A flat steel slide, 4.76 mm thick, is guided by rollers on both its faces, and each of its two pins passes through a ground 7.98 hole and carries one roller on either side. Every roller is 8 wide, starts 0.2 from the slide's face and holds a drawn-cup needle bearing for an 8 mm shaft, whose needles run straight on the pin; something must also keep the rollers from coming off. The rollers run in slots of two fixed plates, one on each side of the slide, 3.04 thick and 0.37 from its face. When the switch is worked by hand, the slide's tilting moment puts up to 2.7 kN across a pin, shared by its two rollers, in greased and slow service, and 1,000 pins are needed a year.

Needles that run on the pin itself need a hard, ground race, while the middle of the pin must stand a press fit. The pin is therefore turned from case-hardening steel, hardened at the surface and ground to 8 mm. In the 7.98 hole it sits 0.02 tight.

It is 26 long. On each side that covers the roller and leaves room for a clip groove, 6 across and 0.75 wide, which starts 0.1 beyond the roller. Standard E-clips hold the rollers, and can be taken off to change them. A plain bought dowel would have the hardness, but no grooves.

Each roller's 1.35 kN comes from the plate in whose slot it runs, and so acts at most 3.41 mm from the slide's face. That gives up to 4.6 N m, or 92 MPa in an 8 mm section, which is low for this steel. The grooves lie outside the rollers, where no bending reaches them.

The model, in FreeCAD:

```python
"""Guide pin."""

import FreeCAD as App
import Part
from FreeCAD import Vector

PLATE_3_16 = 4.76
EDGE = 0.3
E_CLIP, CLIP_PLAY = {6: (12, 0.7), 8: (16, 1)}, 0.05  # DIN 6799 by its groove: across, thick
PIN_D = 8
GUIDE_PIN_L = 26
ROLLER_W = 8
ROLLER_PLAY = 0.2
ROLLER_CLIP, ROLLER_CLIP_AT = 6, PLATE_3_16 / 2 + ROLLER_PLAY + ROLLER_W + 0.1  # its groove, from the guide pin's middle


def clip_groove(groove, start, way=1):
    across, thick = E_CLIP[groove]
    base, axis = Vector(0, 0, start), Vector(0, 0, way)
    ring = Part.makeCylinder(across / 2, thick + CLIP_PLAY, base, axis)
    return ring.cut(Part.makeCylinder(groove / 2, thick + CLIP_PLAY, base, axis))


def make_guide_pin():
    """Pressed through the slide. Each end is the race of a roller, with a groove for its clip."""
    pin = Part.makeCylinder(PIN_D / 2, GUIDE_PIN_L, Vector(0, 0, -GUIDE_PIN_L / 2))
    pin = pin.makeChamfer(EDGE, [e for e in pin.Edges if isinstance(e.Curve, Part.Circle)])
    for way in (-1, 1):
        pin = pin.cut(clip_groove(ROLLER_CLIP, way * ROLLER_CLIP_AT, way))
    return pin


result = make_guide_pin()
Part.show(result)
```
